Locks a drone's folding arm in its open position, by hand. Distances are from the fold, outward along the arm.

- The arm is a 30 mm round tube. The sleeve stays on it and slides clear when the arm folds.
- With the arm open, two half shells close round the tube and form one split screw: M42 × 3 from 14 to 29 mm, then a cone from 19 mm radius at 35 to 17.5 mm at 46, ending at 52 mm.
- Hinge lugs occupy the first 7 mm. The knuckle between them reaches 10 mm and stands out past the thread.
- The sleeve must press the halves together without play, and still do so as they wear.
- The joint bends under 43 N m, with rotor vibration.
- Turned with wet hands or gloves, without tools.
- Needed: 30,000 a year.

The thread only pulls; the cone does the clamping. It narrows by 1.5 mm over 11 mm, a lean of 7.8°, so it holds itself as long as friction is above 0.14.

I mould the sleeve in 30% glass-filled nylon on a plain core and chase the thread on a lathe afterwards. A moulded inside thread would need an unscrewing core.

Five turns engage over 15 mm, but the threaded bore is 20 mm deep, so the sleeve can draw further up as the cones wear, by 4 mm before it meets the hinge's knuckle. The body is 46 mm across, which leaves 2 mm outside the thread at the mouth and, as the outside tapers, 1.7 mm at the inner end of the threaded bore. It is 50 mm long, enough to pass the shells' end and close down to a 30.5 mm bore that slides on the tube. That bore cannot pass the shells, so the sleeve stays captive.

Twenty-four ribs, 1.3 mm proud, give wet fingers a grip over the threaded end.

The model, in CadQuery:

```python
"""Lock sleeve. Z runs outward along the arm from the threaded end, which lies 14 mm from the fold when locked."""

import math
import cadquery as cq

DRAFT = 1
OUTER_D = 30
SHELL_R = 19
CONE_FROM = 35
CONE_TO = 46
CONE_R = 17.5
THREAD_D = 42
THREAD_BORE = 38.75
SLEEVE_D, SLEEVE_L, SLEEVE_GRIP, SLEEVE_RIBS, SLEEVE_LOCKED, SLEEVE_THREAD = 46, 50, 30, 24, 14, 20
SLEEVE_RIB = (4, 2.6, 68)  # width at the foot, height, flank angle; the lower half lies in the wall


def tan(angle):
    return math.tan(math.radians(angle))


def turned(profile):
    """Revolves a profile of (radius, z) about Z."""
    return cq.Workplane("XZ").polyline(profile).close().revolve(360, (0, 0, 0), (0, 1, 0))


def sleeve_moulding():
    outer, cone_from, cone_to = SLEEVE_D / 2, CONE_FROM - SLEEVE_LOCKED, CONE_TO - SLEEVE_LOCKED
    sleeve = turned([(THREAD_BORE / 2 + 0.1, 0), (outer, 0), (outer - 0.4, SLEEVE_GRIP), (outer - 2, SLEEVE_GRIP + 6), (outer - 2.5, SLEEVE_L - 3), (outer - 4.5, SLEEVE_L),
                     (OUTER_D / 2 + 0.25, SLEEVE_L), (OUTER_D / 2 + 0.25, SLEEVE_L - 3), (CONE_R - 0.2, SLEEVE_L - 5), (CONE_R, cone_to), (SHELL_R, cone_from),
                     (THREAD_BORE / 2 - 0.12, SLEEVE_THREAD)])
    width, height, flank = SLEEVE_RIB
    crest = width - 2 * height / tan(flank)
    rib = (
        cq.Workplane("XY")
        .polyline([(-height / 2, -width / 2), (height / 2, -crest / 2), (height / 2, crest / 2), (-height / 2, width / 2)])
        .close()
        .extrude(SLEEVE_GRIP - 1, taper=DRAFT)
        .val()
    )
    ribs = (
        cq.Workplane("XY")
        .polarArray(outer, 180 / SLEEVE_RIBS, 360, SLEEVE_RIBS)
        .eachpoint(lambda loc: rib.moved(loc))
    )
    return sleeve.union(ribs)


thread = cq.Workplane("XY").circle(THREAD_D / 2).extrude(SLEEVE_THREAD)
result = sleeve_moulding().cut(thread)  # thread and its relief, chased instead of moulded
```
